Fingers and water should stay out of the lid hinges of our floor scrubber. Please design the cover for one hinge; it must suit both sides.

Measure from the hinge axis at the outer face of the steel hinge bracket. The hinge screw's head, 16 mm across, stands out of that face by 10 mm. The bracket has an M5 thread 28 mm below the axis for fixing. A body panel covers the outer side 62 mm from the bracket. Its rear edge leans forward at 60° and passes the axis at 22 mm, behind and above it. The post below ends 57 mm under the axis. The lid opens by 90°, and the nearest part of its notch passes the axis at a radius of 44 mm.

There is no load but knocks from hands and cleaning cloths. It is in plain view. We use 3,000 a year.

The body panel already closes the outer side, so the cap is an open shell with its floor on the bracket. It is 59 mm deep and ends 3 mm short of the panel.

Seen from the side it tapers from 84 mm at its foot to 22 mm at its top, 20 mm above the axis. These widths are between sharp corners; rounded by 9 mm, the cap measures 73 mm across. The top corners then lie within 23 mm of the axis, inside the 44 mm that the lid sweeps. The foot ends 44 mm below the axis, 13 mm above the post. The shape is the same front and rear, so one mould serves both sides.

The panel's sloping edge sets the size of the top. A top 40 mm wide and 27 mm above the axis would stand 7 mm past that edge at its upper rear corner. Up to 5 mm of the open side would be uncovered there and let water in. With the lower, narrower top the rim lies 3 mm inside that edge.

The floor has an 18 mm hole that passes the hinge screw's head and a 5.5 mm hole for the M5 screw, which is driven from the open side and hidden by the panel.

At 3,000 a year in plain view, injection-moulded ABS is worth its small mould. Walls are 2.5 mm, with 1° of draft toward the opening.

CAD program (OpenSCAD, mm):

```openscad
// Hinge cap.

$fn = 96;

LID_Z = 1000;
HINGE_Z = 1042;
// black caps over the hinges; the top stays inside the body panel's sloping edge
CAP_HEIGHT = 64;
CAP_FOOT = 84;
CAP_TOP = 22;
CAP_WIDTH = 59;
CAP_SCREW_DROP = 28;

draft = 1;
eps = 0.01;

// A hole from a place down its z axis.
module hole(place, d, depth) {
    translate([place[0], place[1], place[2] - depth - eps])
        cylinder(d = d, h = depth + eps);
}

// The corners of the cap's outline, moved inward.
function shrunk(by) =
    let (
        foot = LID_Z - 2 - HINGE_Z,
        slope = (CAP_FOOT - CAP_TOP) / 2 / CAP_HEIGHT,
        side = by * sqrt(1 + slope * slope),
        low = CAP_FOOT / 2 - slope * by - side,
        high = CAP_TOP / 2 + slope * by - side
    )
    [
        [low, foot + by],
        [high, foot + CAP_HEIGHT - by],
        [-high, foot + CAP_HEIGHT - by],
        [-low, foot + by]
    ];

// One corner of the cap: a drafted post with a rounded bottom edge.
module corner_post(inset) {
    blend = 4 - inset;
    top = CAP_WIDTH + inset;
    r_floor = 8 - inset + inset * tan(draft);
    r_top = 8 - inset + top * tan(draft);
    r_blend = r_floor + blend * tan(draft) - blend / cos(draft);
    steps = 24;

    rotate_extrude()
        polygon(concat(
            [[0, inset]],
            [for (i = [0 : steps])
                let (a = -90 + i * (90 - draft) / steps)
                [r_blend + blend * cos(a), inset + blend + blend * sin(a)]],
            [[r_top, top], [0, top]]
        ));
}

// The hinge cap lies with its floor on z = 0 and opens toward the body panel; y is up.
module cap_form(inset) {
    hull()
        for (p = shrunk(9))
            translate(p) corner_post(inset);
}

difference() {
    cap_form(0);
    cap_form(2.5);
    hole([0, 0, 3], 18, 3);
    hole([0, -CAP_SCREW_DROP, 3], 5.5, 3);
}
```
